Design one blade of a folding two-blade rotor that turns clockwise seen from above; the yearly need is 240,000. The datum is the blade's pivot axis on the flat top of the motor bell, 5.2 mm from the motor axis. The blade turns on a shoulder screw, 3.0 mm in diameter and 4.1 mm long under a 5.8 mm head, and is flung open by the spin. The bell is 18.4 mm across. The next rotor's axis is 163 mm away and carries mirrored blades of the same length. Nearer still, beside each rear rotor, is the fuselage's hinge lug: it begins 74.3 mm from the motor axis and rises up to 5 mm above the bell's top, so the tip must stay within 69 mm of the pivot. The rotor hovers at 7,000 rpm with 0.3 N of lift on each blade and peaks at 11,000 rpm with 0.75 N. Our moulds do not fill edges thinner than 0.4 mm.

The root is loaded hardest. The blade weighs about 1.2 g with its centre 34 mm from the motor axis, so at 11,000 rpm it pulls 0.0012 × 0.034 × 1,152² = 54 N. Where it leaves the eye the section is about 6 mm², which gives 9 MPa; lift adds nearly 30 MPa of bending before the spin relieves it. Glass-filled nylon carries that, and a gate at the eye lays the fibres along the span. The tip is 68 mm from the pivot, which leaves 17 mm between rotors but only 1 mm to the hinge lug. The chord is widest, 17.5 mm, at 20 mm out and narrows to a rounded tip, while the pitch falls from 16 degrees there to 8 at 58 mm, as the air meets the faster outer part more flatly. The section is a round-nosed aerofoil 1.0 to 1.6 mm thick, with the trailing edge at the mould's limit of 0.4 mm. The eye is 3.95 mm high with a 3.15 mm hole, so the tightened screw leaves it free to turn.

CAD program (CadQuery, mm):

```python
"""Propeller blade CW."""

import math
import cadquery as cq

EYE_D = 5.8
EYE_HIGH = 3.95
SHOULDER_D = 3.0
SHOULDER_LONG = 4.1
BLADE_CAMBER, BLADE_EDGE = 0.05, 0.4
BLADE_ROWS = [(1.9, 1.6, 2.5, -1.6, 1.6, 1.6), (6, 3.6, 3.3, -4.5, 1.3, 1.5), (10, 4.9, 3.8, -7.7, 0.2, 1.4),
              (14, 5.5, 4.0, -10.4, -0.8, 1.4), (20, 5.7, 4.0, -11.1, -0.9, 1.4), (30, 5.2, 4.0, -9.7, 0.2, 1.3),
              (45, 3.7, 3.9, -7.7, 1.6, 1.2), (58, 1.8, 4.2, -6.3, 3.0, 1.1), (63.5, 0.6, 4.4, -5.6, 3.6, 1.05),
              (66.5, -0.4, 4.5, -5.0, 4.0, 1.0), (68, -1.8, 4.5, -3.8, 4.3, 1.0)]

SIDES = (1, -1)


def camber_line(row, t):
    """The point of a blade section's middle line at t, from 0 at the leading to 1 at the trailing edge."""
    x, y0, z0, y1, z1, _ = row
    return cq.Vector(x, y0 + (y1 - y0) * t, z0 + (z1 - z0) * t + 4 * BLADE_CAMBER * (y0 - y1) * t * (1 - t))


def blade_rows(count=36):
    """Sections at even steps, on curves that pass through BLADE_ROWS without overshooting them."""
    spans = list(zip(BLADE_ROWS, BLADE_ROWS[1:]))
    steps = [math.hypot(b[0] - a[0], 3 * max(abs(b[1] - a[1]), abs(b[3] - a[3]))) for a, b in spans]
    rates = [[(v - u) / h for u, v in zip(a, b)] for (a, b), h in zip(spans, steps)]
    slopes = [rates[0], *([2 * p * q / (p + q) if p * q > 0 else 0 for p, q in zip(a, b)] for a, b in zip(rates, rates[1:])), rates[-1]]
    rows = []
    for i in range(count):
        s, k = i * sum(steps) / (count - 1), 0
        while k < len(steps) - 1 and s > steps[k]:
            s, k = s - steps[k], k + 1
        t, h = s / steps[k], steps[k]
        rows.append([(1 + 2 * t) * (1 - t) ** 2 * a + t * (1 - t) ** 2 * h * p + t * t * (3 - 2 * t) * b + t * t * (t - 1) * h * q
                     for a, b, p, q in zip(*spans[k], slopes[k], slopes[k + 1])])
    return rows


def blade_section(row):
    """An aerofoil: a round nose, thickest at three tenths of the chord, and tapered to the trailing edge."""
    steps, swell = (0, 0.02, 0.1, 0.3, 0.55, 0.8, 0.93, 1), (0, 0.5, 0.87, 1, 0.95, 0.68, 0.38, 0)
    upper, lower = ([camber_line(row, t) + cq.Vector(0, 0, s * (row[5] * k + BLADE_EDGE * t ** 4) / 2) for t, k in zip(steps, swell)] for s in SIDES)
    run = [math.sqrt(t) for t in steps]
    skin = cq.Edge.makeSpline(lower[:0:-1] + upper, parameters=[-u for u in run[:0:-1]] + run)
    return cq.Wire.assembleEdges([skin, cq.Edge.makeLine(upper[-1], lower[-1])])


def make_blade_ccw():
    """Turns anticlockwise seen from above; the origin is its pivot on the bell's top."""
    low = (SHOULDER_LONG - EYE_HIGH) / 2
    blade = cq.Workplane(obj=cq.Solid.makeLoft([blade_section(row) for row in blade_rows()]))
    eye = cq.Workplane("XY", origin=(0, 0, low)).circle(EYE_D / 2).extrude(EYE_HIGH)
    hole = cq.Workplane("XY", origin=(0, 0, -1)).circle((SHOULDER_D + 0.15) / 2).extrude(SHOULDER_LONG + 2)
    return blade.union(eye).cut(hole)


result = make_blade_ccw().mirror("XZ")
```
